Under the robot's deck hangs the drive that pans its camera. This piece carries the servo and a slip ring. Datum: the pan axis, on the lower ends of three posts; x forward, y left.

- Posts, tapped M3: (32, 18), (−32, 18), (0, −58).
- Servo: output at (0, −32.5), shaft up. Case 40.4 × 20, long side along x, centred at x −10.1; ears above the plate, holes 49.5 × 10. It drops in from above with its 4 mm wide lead attached, which leaves the front end.
- Slip ring: body 12.5 mm on the pan axis, fitted from below; three M3 on a 24 circle, one towards +y, through 4.4 mm holes in its flange. It must centre itself on the spindle, where a rubber ring, 4.8 × 9.6 mm, joins its 5 mm rotor to the 9 mm bore.

The servo's gear, 39 mm pitch diameter, drives one on the pan axis. Scatter in deck and posts can shift the centres by 1 mm, yet backlash must be set to 0.1 mm. Peak servo torque is 1.8 N m. Dry; 60 a year.

The gear mesh decides this plate. With up to 1 mm of scatter in deck and posts, fixed holes can't hold 32.5 mm between centres to a tenth, so the plate slides. Its three post holes are slots along the line of centres, with 1 mm of travel each way. The fitter sets the teeth against a 0.1 mm shim and tightens the screws. At 1.8 N m the tooth force is 1.8/0.0195 = 92 N, and about 34 N of it pushes the gears apart along the slots, so the screws' grip has to hold that.

It is a flat plate of 2 mm 5052, laser cut, with an outline drawn round the posts and servo ears. The servo's window is 41 × 20.5 mm, with a notch at the front end for the lead.

The slip ring's hole is 15 mm for a 12.5 mm body, so the ring can find the spindle's axis. Sliding the plate doesn't take it off: servo and ring share the plate, so setting the gears to 32.5 mm brings the ring's hole back to the axis too. What stays is scatter across the slots. The flange holes allow 0.7 mm of that, so with a full 1 mm the ring sits 0.3 mm off. The rubber round its rotor takes this up: it is 2.4 mm thick, in a gap that then runs from 1.7 to 2.3 mm. Three 4.2 mm holes take press nuts for its screws.

CAD program (CadQuery, mm):

```python
"""Servo plate.

The origin is on the pan axis at the plate's underside, 2 mm below the posts' lower ends; z points up.
"""

import cadquery as cq
from math import acos, atan2, cos, degrees, hypot, radians, sin

SHEET_T = 2
M3_CLEAR = 3.4
CLINCH_HOLE = 4.2  # self-clinching M3 nuts and standoffs
SERVO_L = 40.4
SERVO_AXIS = 10.1
EAR_PITCH = (49.5, 10)
SERVO_MID = SERVO_AXIS - SERVO_L / 2
SERVO_WINDOW = (41, 20.5)
MODULE = 1
PAN_TEETH = 26
SERVO_TEETH = 39
GEAR_CENTRES = MODULE * (PAN_TEETH + SERVO_TEETH) / 2
POST_R = 6
POSTS = [(32, 18), (-32, 18), (0, -58)]  # about the pan axis
MESH_TRAVEL = 1  # the servo plate slides so far each way on its posts
SLIP_HOLE = 15
SLIP_PCD = 24
LEAD_NOTCH = (4, 4.4)  # lets the servo's lead through its window


def polar(radius, angle):
    return radius * cos(radians(angle)), radius * sin(radians(angle))


def ring_of(pcd, count, start):
    return [polar(pcd / 2, start + 360 * k / count) for k in range(count)]


def grid(pitch_x, pitch_y, centre=(0, 0)):
    return [(centre[0] + a * pitch_x / 2, centre[1] + b * pitch_y / 2) for a in (-1, 1) for b in (-1, 1)]


def shifted(points, by):
    return [(x + by[0], y + by[1]) for x, y in points]


def round_outline(circles):
    """Outline stretched round circles (u, v, radius), counter-clockwise."""
    pairs = list(zip(circles, circles[1:] + circles[:1]))
    normals = [degrees(atan2(b[1] - a[1], b[0] - a[0]) - acos((a[2] - b[2]) / hypot(b[0] - a[0], b[1] - a[1]))) for a, b in pairs]

    def rim(circle, angle):
        x, y = polar(circle[2], angle)
        return circle[0] + x, circle[1] + y

    outline = cq.Workplane("XY").moveTo(*rim(circles[0], normals[0]))
    for (_, b), leaving, following in zip(pairs, normals, normals[1:] + normals[:1]):
        middle = leaving + (following - leaving) % 360 / 2
        outline = outline.lineTo(*rim(b, leaving)).threePointArc(rim(b, middle), rim(b, following))
    return outline.close()


EAR_HOLES = grid(*EAR_PITCH, (SERVO_MID, 0))
SLIP_HOLES = ring_of(SLIP_PCD, 3, 90)

ears = shifted(EAR_HOLES, (0, -GEAR_CENTRES))
(back, low), _, (front, _), _ = ears
left, right, far = [(x, y, POST_R) for x, y in POSTS]

plate = (
    round_outline([left, right, (back, low - 2, POST_R + 1), far, (front, low - 2, POST_R + 1)])
    .extrude(SHEET_T)
    .faces(">Z")
    .workplane(origin=(0, 0, 0))
    .hole(SLIP_HOLE)
    .pushPoints(SLIP_HOLES)
    .hole(CLINCH_HOLE)
    .pushPoints(ears)
    .hole(M3_CLEAR)
    .pushPoints([(SERVO_MID, -GEAR_CENTRES)])
    .rect(*SERVO_WINDOW)
    .cutThruAll()
    .pushPoints([(SERVO_AXIS, -GEAR_CENTRES)])
    .rect(*LEAD_NOTCH)
    .cutThruAll()
    .pushPoints(POSTS)
    .slot2D(2 * MESH_TRAVEL + M3_CLEAR, M3_CLEAR, 90)
    .cutThruAll()
)

result = plate
```
